- One of four planet gears in the last stage of a servo gearhead; 12,000 a year.
- Meshes with a 34-tooth sun and a fixed 102-tooth ring, both module 0.5, 20°, straight teeth. The ring is steel of about 30 HRC.
- Its axis lies 17 mm from the gearhead's axis, on a hardened 5 mm pin.
- Bearing: needle cage 5 x 8 x 10 without an outer ring, with a washer 10 mm across and 1 mm thick at each end.
- Window in the carrier: 20 mm wide, 12.2 mm between cheeks, corners rounded 2.5 mm, centred on the planet.
- Peak load: 235 N at each mesh, 471 N on the pin. Speed on the pin: up to 860 rpm, in oil.
- Play across the needles must end between 0.003 and 0.005 mm, since it adds to backlash; needles are sold sorted under nominal size.

Sun and ring leave one tooth count: (102 - 34) / 2 = 34, with an 18 mm tip circle. That clears the window's sides by 1 mm, and 0.3 mm chamfers on the teeth's ends clear its rounded corners.

With no outer ring, the needles roll on the gear itself, so the 8 mm bore must be hard and true. I use 16MnCr5: turned, hobbed, case-hardened, then ground in the bore. The bore is held to K6, slightly tight, because needles come only under size; each gear then gets the sort that leaves the right play. The flanks stay unground to save cost, so finished gears are gauged and sorted. Each tooth is 0.005 mm thin for running room.

The gear is 11 mm wide, 1 mm more than the cage. A recess 0.5 mm deep and 10.2 mm across at each end takes half of each washer and keeps it centred. The rim from recess to tooth root is still 2.8 mm.

CAD program (build123d, mm):

```python
"""Output planet."""

import math
from build123d import *

BREAK = 0.3
MODULE, PRESSURE_ANGLE = 0.5, 20
THINNING = 0.005
ROOT_ROUND = MODULE / 2
OUT_PLANET_TEETH = 34
OUT_WIDTH = 11
WASHER_PLAY = 0.2  # round a washer in its recess
OUT_NEEDLE_OD = 8
OUT_CAGE_W = 10
OUT_WASHER_D = 10


def tip_d(teeth):
    return MODULE * (teeth + 2)


def planet_outline(teeth, width, needle_od, cage_w, washer_d):
    """The bore is the needles' raceway; a recess at each end holds a thrust washer."""
    bore, seat, recess = needle_od, washer_d + WASHER_PLAY, (width - cage_w) / 2
    return [(tip_d(teeth), 0, BREAK), (tip_d(teeth), width, BREAK)], [(seat, 0), (seat, recess), (bore, recess, 0.2), (bore, width - recess, 0.2), (seat, width - recess), (seat, width)]


OUT_PLANET_OUTLINE = planet_outline(OUT_PLANET_TEETH, OUT_WIDTH, OUT_NEEDLE_OD, OUT_CAGE_W, OUT_WASHER_D)


def polar(r, angle):
    return r * math.cos(math.radians(angle)), r * math.sin(math.radians(angle))


def corners(outside, bore=None):
    """The closed half section as (diameter, station), with its chamfers; without a bore it is solid to the axis."""
    loop = [*outside, *reversed(bore or [(0, outside[0][1]), (0, outside[-1][1])])]
    points = []
    for before, (d, z, *size), after in zip(loop[-1:] + loop, loop, loop[1:] + loop[:1]):
        for other in (before, after) if size else ():
            share = size[0] / math.hypot((other[0] - d) / 2, other[1] - z)
            points.append((d + (other[0] - d) * share, z + (other[1] - z) * share))
        points += [] if size else [(d, z)]
    return points


def half_section(outside, bore=None, datum=0):
    """The sketch that a turned piece is revolved from; the station datum becomes its z = 0."""
    with BuildSketch(Plane.XZ, mode=Mode.PRIVATE) as section:
        with BuildLine():
            Polyline([(d / 2, z - datum) for d, z in corners(outside, bore)], close=True)
        make_face()
    return section.sketch


def involute_flank(teeth, low_r, high_r, thinning, arcs):
    """The ends and middles of the arcs that follow one flank of the tooth on +x, as (radius, angle)."""
    pitch_r = MODULE * teeth / 2
    base_r = pitch_r * math.cos(math.radians(PRESSURE_ANGLE))

    def unwound(r):
        angle = math.acos(min(base_r / r, 1))
        return math.tan(angle) - angle

    def half(r):
        return math.degrees((math.pi * MODULE / 2 - thinning) / (2 * pitch_r) + unwound(pitch_r) - unwound(r))

    return [(r, half(r)) for r in (low_r + (high_r - low_r) * k / (2 * arcs) for k in range(2 * arcs + 1))]


def gear_outline(teeth, low_d, high_d, thinning, arcs):
    """The sketch of an involute wheel with round roots, with a tooth on +x."""
    flank = involute_flank(teeth, low_d / 2 + ROOT_ROUND, high_d / 2, thinning, arcs)
    (foot_r, foot), (tip_r, tip) = flank[0], flank[-1]
    with BuildLine(mode=Mode.PRIVATE) as tooth:
        for side in (-1, 1):
            for k in range(arcs):
                ThreePointArc([polar(r, side * half) for r, half in flank[2 * k:2 * k + 3]])
        ThreePointArc([polar(tip_r, side * tip) for side in (-1, 0, 1)])
        ThreePointArc(polar(foot_r, foot), polar(low_d / 2, 180 / teeth), polar(foot_r, 360 / teeth - foot))
    return Face(Wire([edge.rotate(Axis.Z, angle) for angle in around(teeth) for edge in tooth.edges()]))


def outer_teeth(teeth):
    return gear_outline(teeth, MODULE * (teeth - 2.5), tip_d(teeth) + 0.02, THINNING, 2)


def around(count, first=0):
    return [first + 360 / count * k for k in range(count)]


teeth = OUT_PLANET_TEETH
width = OUT_WIDTH
outline = OUT_PLANET_OUTLINE

with BuildPart() as wheel:
    revolve(half_section(*outline), Axis.Z)
    extrude(outer_teeth(teeth), amount=width, dir=(0, 0, 1), mode=Mode.INTERSECT)

result = wheel.part
```
